- Cuts weeds in the strip that two rotors leave between them, just under the mud.
- Datum: the rotors' axle and the middle between them.
- The rotors begin 50 mm either side of the middle and sweep a circle of 89.4 mm radius.
- Two 3 mm steel shanks carry the blade, 35.5 to 38.5 mm either side of the middle. Their feet are 80.6 mm below the axle, 58 to 88 mm behind it, and are welded to the blade's top.
- Draft: up to 590 N, at which a stud in the shanks lets go.
- Travel up to 0.6 m/s through wet mud with roots and grit.
- Weeds should slide off, not gather.
- 60 a year.

The strip is 100 mm wide; I make the blade 112, so it overlaps each rotor's band by 6 mm. That brings its ends behind the rotors. A straight blade with its edge 22 mm behind the axle would strike them, as its ends would lie about 86 mm from the axle. Swept back by 35 degrees, the wings pass about 11 mm outside the circle, and weeds slide off along the edge.

The blade is 3 mm stainless 304, laser-cut flat. It is softer than spring steel and will need regrinding, but it welds simply to the shanks and doesn't rust.

The leading edges are ground from above at 20 degrees, down to a 0.3 mm land that doesn't chip. The bevel ends 9 mm behind the edge, just ahead of the shanks' feet. At 45 mm from front to back, the blade leaves flat metal under the whole of each foot.

The part in FreeCAD (millimetres):

```python
"""Sweep. A duckfoot blade that cuts the strip between two rotors.
y runs back from the rotors' axle; z = 0 is the blade's underside, 83.6 below the axle."""

import math
import FreeCAD as App
import Part
from FreeCAD import Vector

SIDES = (1, -1)
SWEEP_WIDE = 112
SWEEP_THICK = 3
SWEEP_TIP = 22
SWEEP_CHORD = 45
SWEEP_ANGLE = 35
SWEEP_BEVEL = 20
SWEEP_LAND = 0.3


def outline(corners):
    """A face through corners (x, y) or (x, y, radius)."""
    points, bends = [Vector(c[0], c[1], 0) for c in corners], []
    for k, (p, c) in enumerate(zip(points, corners)):
        if len(c) < 3:
            bends.append([p])
            continue
        r = c[2]
        a = (points[k - 1] - p).normalize()
        b = (points[(k + 1) % len(points)] - p).normalize()
        half = a.getAngle(b) / 2
        middle = (a + b).normalize()
        bends.append([p + a * (r / math.tan(half)), p + middle * (r / math.sin(half) - r), p + b * (r / math.tan(half))])
    edges = []
    for a, b in zip(bends, bends[1:] + bends[:1]):
        if len(a) > 1:
            edges.append(Part.Arc(*a).toShape())
        edges.append(Part.LineSegment(a[-1], b[0]).toShape())
    return Part.Face(Part.Wire(edges))


SWEEP_WING = SWEEP_TIP + SWEEP_WIDE / 2 * math.tan(math.radians(SWEEP_ANGLE))
SWEEP_EDGE = [(-SWEEP_WIDE / 2, SWEEP_WING), (0, SWEEP_TIP), (SWEEP_WIDE / 2, SWEEP_WING)]  # y from the rotors' axle
bevelled = True

blade = outline(SWEEP_EDGE + [(x, y + SWEEP_CHORD, 3) for x, y in SWEEP_EDGE[::-1]]).extrude(Vector(0, 0, SWEEP_THICK))
for s in SIDES if bevelled else ():
    turn = App.Rotation(Vector(0, 0, 1), s * SWEEP_ANGLE) * App.Rotation(Vector(1, 0, 0), SWEEP_BEVEL)
    bevel = Part.makeBox(2 * SWEEP_WIDE, 40, 10, Vector(-SWEEP_WIDE, -20, 0))
    blade = blade.cut(bevel.transformed(App.Placement(Vector(0, SWEEP_TIP, SWEEP_LAND), turn).toMatrix()))

result = blade
Part.show(result)
```
